The automatic adjuster of a truck brake drives its shaft through a torque limiter and a one-way clutch. This hub joins the two. Lengths run from the shaft's shoulder, on which the hub stands.

- The clutch is a bought drawn cup, 12 x 18 x 16 mm, starting at the shoulder. The hub must grip its outside.
- A ring of 24.6 mm diameter faces the hub. It has five V-shaped teeth all round, with flanks of about 25 degrees that run out toward the axis, their mid-height at 17.5 mm. A spring presses it on with 274 N. It must slip in both directions, at up to 2.8 Nm, and always fall home again.
- The housing leaves a 29 mm diameter round the hub in place. The hub goes in on its shaft through a 25 mm bore.

The teeth slide over each other under load, in grease, for the brake's whole life. We build 200,000 brakes a year, with one hub in each.

The hub is a plain ring with teeth on one end, 24 mm outside, which leaves a 3 mm wall round the clutch, 2.5 mm to the housing and, on the way in, 0.5 mm a side in the 25 mm bore.

Its five teeth mirror the ring's: V grooves that run out toward the axis, so the flanks touch along their whole width. The grooves have no flat bottoms, and the flats on the tips are under 0.3 mm wide, so the ring finds no rest there and drops back into mesh. Equal flanks slip alike both ways. The teeth's mid-height lies at 17.5 mm, 1.5 mm beyond the clutch's end, which keeps the ring's teeth off the cup.

All the shape lies in one pressing direction, so the hub is sintered steel with the teeth formed by the upper punch. It is hardened to 50 HRC against wear. The seat is ground to 17.98 mm, so that the thin cup is pressed in evenly.

The part in CadQuery (millimetres):

```python
"""Clutch hub."""

from math import atan2, degrees, pi, sin, tan
import cadquery as cq

HUB_X = -177
HUB_R, CLUTCH_D, CLUTCH_L = 12, 18, 16
CLUTCH_SEAT = CLUTCH_D - 0.02
CLICKS, RAMP_H, RAMP_TIP = 5, 3.5, 0.1  # teeth all round, with 25 degree flanks
RING_R = 12.3
RING_X = HUB_X + CLUTCH_L + 1.5

seat = CLUTCH_SEAT
height = RING_X - HUB_X

slope = atan2(RAMP_H / 2, RING_R)
groove_h = 10 * sin(slope) / tan(pi / CLICKS / 2)
groove = (
    cq.Workplane("YZ")
    .polyline([(0, 0), (10, groove_h), (-10, groove_h)])
    .close()
    .extrude(RING_R + 2)
    .rotate((0, 0, 0), (0, 1, 0), degrees(slope))
    .translate((0, 0, height))
)

piece = cq.Workplane("XY").circle(HUB_R).circle(seat / 2).extrude(height + RAMP_H / 2 - RAMP_TIP)
for i in range(CLICKS):
    piece = piece.cut(groove.rotate((0, 0, 0), (0, 0, 1), i * 360 / CLICKS))

result = piece
```
